- Job: hangs a swinging wheel arm under the chassis of an indoor delivery robot. Two a robot, 1,200 a year.
- Datum: underside of the 4 mm steel chassis plate, straight above the pivot.
- Pivot: a 10 mm pin, level and crosswise, 32 mm below the datum.
- Arm: 30 mm wide, with a 1 mm bush flange on each side. Its top is 15 mm above the pin's axis and curves upward from 23 mm ahead of it. It swings 5° each way.
- Load: 300 N upward and 13 N m of sideways tilt, since the tyre runs outside the arm; three times both in knocks.
- The wheel's direction depends on this part, and must come back without adjustment after a repair.
- Room: 35 mm to either side of the arm's middle (a tyre runs beyond), and 50 mm below the plate.
- Wet floors, cleaning water.

The pin must stay square to the robot's travel, so stiffness and true holes matter more than strength. I mill the fork from 6061-T6 flat bar: 60 x 40 mm, 45 mm deep.

The slot is 32.3 mm wide, which leaves the 32 mm over the bush flanges 0.3 mm of play. That makes each cheek 13.85 mm thick. In a knock the outer cheek takes 900 / 2 + 39,000 / 46 = 1,300 N, about 10 MPa under the 10 mm pin. The pin's hole is reamed through both cheeks in one pass, so that they line up.

A 9 mm web joins the cheeks and stays at least 6 mm above the swinging arm. The 40 mm length ends 3 mm short of where the arm begins to rise.

Four M6 threads, 18 mm deep, run down into the cheeks, where there is metal for them. Two 5 mm dowel holes, 28 mm apart fore and aft, bring the wheel's aim back after a repair; screws in clearance holes would not.

CAD program (CadQuery, mm):

```python
"""Pivot fork. It seats at z = 0, with its cheeks down."""

import math
import cadquery as cq

SIDES = (-1, 1)
PITCH = {3: 0.5, 4: 0.7, 5: 0.8, 6: 1, 8: 1.25, 10: 1.5}
TAP_DRILL = {3: 2.5, 4: 3.3, 5: 4.2, 6: 5, 8: 6.8, 10: 8.5}


def four(x, y):
    """The four corners of a pattern that is symmetric both ways."""
    return [(i * x, j * y) for j in SIDES for i in SIDES]


def tan(degrees):
    return math.tan(math.radians(degrees))


CASTOR_H = 87
ARM_W = 30
LEAD_IN = 0.5
PIVOT_Z = 55
BUSH_FLANGE_T = 1
FORK_W, FORK_L, FORK_H, FORK_WEB, FORK_PLAY, FORK_THREAD = 60, 40, 45, 9, 0.3, 18  # it hangs under the plate
FORK_GAP = ARM_W + 2 * BUSH_FLANGE_T + FORK_PLAY
FORK_SCREWS = four(23, 13)
FORK_DOWELS = [(0, j * 14) for j in SIDES]
DOWEL_D = 5
PIN_D = 10


def blind_thread(places, d, depth):
    """Tapped holes from z = 0 down, with their drilled run-out and the drill's point, as solids to take away."""
    r, drilled = TAP_DRILL[d] / 2, depth + 4 * PITCH[d]
    hole = (
        cq.Workplane("XZ")
        .polyline([(0, 0), (d / 2, 0), (d / 2, -depth), (r, -depth), (r, -drilled), (0, -drilled - r * tan(31))])
        .close()
        .revolve(360, (0, 0), (0, 1))
        .val()
    )
    return cq.Workplane("XY").pushPoints(places).eachpoint(lambda loc: hole.moved(loc))


pin = cq.Workplane("YZ").center(0, PIVOT_Z - CASTOR_H).circle(PIN_D / 2).extrude(FORK_W, both=True)
gap = cq.Workplane("XY", origin=(0, 0, -FORK_WEB)).rect(FORK_GAP, FORK_L).extrude(-FORK_H)
inner_foot = cq.selectors.BoxSelector(
    (-FORK_W / 2 + 1, -FORK_L, -FORK_H - 1), (FORK_W / 2 - 1, FORK_L, -FORK_H + 1)
)

fork = (
    cq.Workplane("XY")
    .rect(FORK_W, FORK_L)
    .extrude(-FORK_H)
    .cut(pin)  # H7, reamed in line
    .edges("%CIRCLE")
    .chamfer(LEAD_IN)
    .cut(gap)
    .edges("|Y")
    .edges(inner_foot)
    .chamfer(LEAD_IN)
    .copyWorkplane(cq.Workplane("XY"))
    .pushPoints(FORK_DOWELS)
    .hole(DOWEL_D)
    .cut(blind_thread(FORK_SCREWS, 6, FORK_THREAD))
)

result = fork
```
